This part is the upper floor of a facade-washing drone's nose: it ties two arm roots together and carries the electronics over a lower bay, 100 a year. Measured from the centreline, plus to the left looking forward, and forward from the battery bulkhead's front face, each root takes four M3 screws at (90, 298), (113, 270), (61, 274) and (84, 246) and pushes inward along its arm, which points 40° forward of straight out, with about 640 N at full thrust, side frames take M3 screws at 81 mm out and 34, 102 and 220 mm forward, and a computer with an 86 x 46 mm M3 pattern is centred 137 mm forward. A gasketed cover stands on this part, flush with its sides 97 mm out, and six M3 screws for it pass up through this part at 42 mm out and 294 mm forward and at 87.5 mm out and 114 and 192 mm forward. The cover's recess, 64 mm wide from 242 mm forward to the nose, must stay open below, since a range sensor hangs in it down through this part's level and looks ahead. Leads up to 3 mm thick and their plugs must pass up from the bay, these and the heavy battery leads below must stay reachable, and five screws below, at (-42, 284), (-42, 246), (-68, 246), (62, 148) and (62, 38), must come out with this part in place.

The loads lie in the plane of the part, so a flat sheet does the work. I laser-cut it from 1.5 mm 6061 and anodise it.

The slot is open only where the sensor's recess needs it. Behind it the sheet runs across in one piece, 138 mm long up to the first cable window. The inward push across the body is 640 N x cos 40° = 490 N, and over 138 x 1.5 mm that is 2.4 MPa. The push acts about 100 mm ahead of this strip's middle, which adds some 10 MPa of bending in its plane, so strength does not set the thickness.

Two windows, each 124 mm wide, let leads rise and leave the battery leads in reach. Between them stays a 49 mm strip that can carry a controller. Outside them 35 mm remains on each side for the frame screws. Window corners have 8 mm radii. The battery terminals are not in reach: their screws sit 64 mm forward, under the strip and its controller. They must be tightened before this part goes on, and to get at them later the battery is pulled first and this part comes off.

M3 screws get 3.4 mm holes. Over the five hidden screws I cut 7 mm holes, through which a driver passes.

The model, in CadQuery:

```python
"""Nose plate, underside at z = 0. The nose points toward -y, and the battery bulkhead's front face is at y = -48."""

import math
import cadquery as cq

CLEAR = {2.5: 2.9, 3: 3.4, 4: 4.5, 5: 5.5}
PLATE = 1.5
GAP = 0.3
SIDE_X = 97
NOSE_Y = -354
SEAM_Y = -48
SLOT_X = 32
WELL_Y = -290  # from here back the nose plate spans the slot and ties the two front roots together
FRAME_X = 81
FRAME_MID = (-268, -150, -82)
COVER_FRONT = (42, -342)
COVER_SIDE = ((87.5, -240), (87.5, -162))  # screws from below that keep the long gaskets pressed
COMPUTER_AT = (0, -185)
COMPUTER_HOLES = (86, 46)
HEIGHT_RADAR_AT, HEIGHT_RADAR_HOLES = (62, -141), 110
RISER, RISER_Y, TERMINAL_WINDOW = (124, 27), -138.5, (-76, -57)  # openings in the nose plate, for cables and over the battery leads
FRONT_ARM_AT, FRONT_ARM_HEADING = (106, -336), -40
FRONT_HOLES = [(x, y) for x in (-6, -44) for y in (-18, 18)]
CAMERA_SCREWS = ((-42, -332), (-42, -294), (-68, -294))


def turned(point, degrees):
    c, s = math.cos(math.radians(degrees)), math.sin(math.radians(degrees))
    return point[0] * c - point[1] * s, point[0] * s + point[1] * c


def corners(size, at=(0, 0)):
    return [(at[0] + i * size[0] / 2, at[1] + j * size[1] / 2) for i in (1, -1) for j in (1, -1)]


def both(*spots):
    return [(s * x, y) for s in (1, -1) for x, y in spots]


def on_front_arm(x, y):
    """A point on the body's +x side, given from the face of the front arm root."""
    dx, dy = turned((x, y), FRONT_ARM_HEADING)
    return FRONT_ARM_AT[0] + dx, FRONT_ARM_AT[1] + dy


def span(width, at=0):
    return at - width / 2, at + width / 2


def window(width, y):
    """A cutter for an opening with rounded corners, centred on x = 0."""
    return (
        cq.Workplane("XY")
        .center(0, sum(y) / 2)
        .rect(width, y[1] - y[0])
        .extrude(PLATE)
        .edges("|Z")
        .fillet(8)
    )


# the +x half of the outline: x, y, corner radius
HALF = [
    (SLOT_X, WELL_Y, 8),
    (SLOT_X, NOSE_Y - 1, 0),
    (90, NOSE_Y - 1, 12),
    (*on_front_arm(2, 27), 6),
    (SIDE_X, -291, 4),
    (SIDE_X, SEAM_Y - GAP, 0),
]
FRONT_SCREWS = [on_front_arm(*p) for p in FRONT_HOLES]
MID_SCREWS = both(*FRONT_SCREWS, *[(FRAME_X, y) for y in FRAME_MID])
HEIGHT_SCREWS = [(HEIGHT_RADAR_AT[0], y) for y in span(HEIGHT_RADAR_HOLES, HEIGHT_RADAR_AT[1])]
COVER_SCREWS = both(COVER_FRONT, *COVER_SIDE)
DRIVER_HOLE = 7
NOSE_HOLES = MID_SCREWS + COVER_SCREWS + corners(COMPUTER_HOLES, COMPUTER_AT)

points = [(x, y) for x, y, _ in HALF] + [(-x, y) for x, y, _ in reversed(HALF)]
plate = cq.Workplane("XY").polyline(points).close().extrude(PLATE)
for x, y, radius in HALF:
    if radius:
        plate = (
            plate.edges("|Z")
            .filter(lambda e: abs(abs(e.Center().x) - x) < 0.01 and abs(e.Center().y - y) < 0.01)
            .fillet(radius)
        )

plate = plate.pushPoints(NOSE_HOLES).circle(CLEAR[3] / 2).cutThruAll()
# camera and radar come off with this plate in place
plate = plate.pushPoints([*CAMERA_SCREWS, *HEIGHT_SCREWS]).circle(DRIVER_HOLE / 2).cutThruAll()
plate = plate.cut(window(RISER[0], span(RISER[1], RISER_Y)))
plate = plate.cut(window(RISER[0], TERMINAL_WINDOW))

result = plate
```
